Each row of cells in a battery module is clamped between earthed aluminium end plates. An insulating block on each plate carries the row's M6 terminal. Sizes run from the plate's top, its edge nearest the cells and the row's middle.

1. The plate is 20 mm thick. Two M4 hexagon posts, 7 mm across, clamp the block to it, 10 mm out and 10 mm either side of the middle.
2. The terminal is 27 mm out and 38.5 mm to the left or right, depending on the end. The busbar's underside is 19 mm up.
3. The thread is a heat-set brass insert, 12.7 mm long and 8.7 mm across the knurl, with a flange 14 mm across and 1.3 mm thick.
4. Row bolts with 12 mm washers stand 12 mm out, 65 mm either side.
5. A fuse body hangs to 10 mm above the plate, beyond 50 mm from the middle.
6. One block also holds a 6 mm wire bundle by a cable tie.
7. Insulation for 1000 V DC; 400,000 a year.

With a boss on each side, one moulding serves all four places, left or right. Glass-filled V0 nylon takes the heat-set insert and the tightening torque of its screw, whose pull stays within the brass and the busbar.

The bosses rise to 17.7 mm, so the insert's 1.3 mm flange ends at 19 mm and the busbar is clamped on brass, not plastic. Their holes start at 8.1 mm for the knurl to bite, and stop at a closed 2.5 mm floor, which keeps the live insert apart from the plate.

The base is a tray of 39 x 106 mm. It ends 53 mm from the middle, 6 mm short of the bolts' washers, and its 8 mm rim passes 2 mm under the fuse. Rim and cross ribs stiffen the part that overhangs the plate and carries the bosses.

A tie bridge stands at the outer edge, level with the rim. A window in the floor lets the core form its underside, so the mould opens without slides.

The model, in CadQuery:

```python
"""Terminal block."""

import cadquery as cq

sheet = 1.5
platform_h = 5.5
beam_h = 14
m4_hole = 4.5
wall = 2.5  # of the mouldings
cell_h = 120
film = 0.5
post_h = 2.5
cell_z = platform_h + sheet + film
bar_z = cell_z + cell_h + post_h
end_t = 20
end_h = 90
end_z = platform_h + sheet + beam_h
block_screw_y = 10
rib = 1.8
terminal_x = 27
terminal_y = 38.5
block_h = bar_z - end_z - end_h
insert_hole = 8.1
insert_head_t = 1.3
bridge, tie_window = (10, 4), (4, 12)  # moulded bridges for ties 2.5 wide, and the windows that core them
block_rim, block_bridge = 8, (34, 0)


def rounded(size, radius, by=0):
    return cq.Sketch().rect(size[0] + 2 * by, size[1] + 2 * by).vertices().fillet(radius + by)


def level(z, place=(0, 0)):
    return cq.Workplane("XY", origin=(*place, z))


size, middle, side, top = (39, 106), (21, 0), block_rim, block_h - insert_head_t
bosses = [(terminal_x, -terminal_y), (terminal_x, terminal_y)]

# tray with a rim
result = level(0, middle).placeSketch(rounded(size, 5)).extrude(side, taper=1)
pocket = (
    level(side, middle)
    .workplane(invert=True)
    .placeSketch(rounded(size, 5, -2.1))
    .extrude(side - wall, taper=1)
)
result = result.cut(pocket)

# cross ribs and terminal bosses
ribs = (
    level(wall)
    .pushPoints([(middle[0], -terminal_y), (middle[0], terminal_y)])
    .rect(size[0] - 3, 1.8)
    .extrude(side - wall, taper=1)
)
posts = level(wall).pushPoints(bosses).circle(8.7).extrude(top - wall, taper=1)
result = result.union(ribs).union(posts)

# insert holes, narrowing downwards, and screw holes
inserts = (
    level(top)
    .workplane(invert=True)
    .pushPoints(bosses)
    .circle(insert_hole / 2)
    .extrude(top - wall, taper=0.55)
)
screws = (
    level(0)
    .pushPoints([(end_t / 2, y) for y in (-block_screw_y, block_screw_y)])
    .circle(m4_hole / 2)
    .extrude(wall)
)
result = result.cut(inserts).cut(screws)

# a cable tie goes under the bridge and round the bundle on it, with its head to the side
bar = level(wall, block_bridge).placeSketch(rounded(bridge, 1)).extrude(side - wall, taper=1)
window = level(0, block_bridge).placeSketch(rounded(tie_window, 0.8)).extrude(side - rib, taper=3)
result = result.union(bar).cut(window)
```
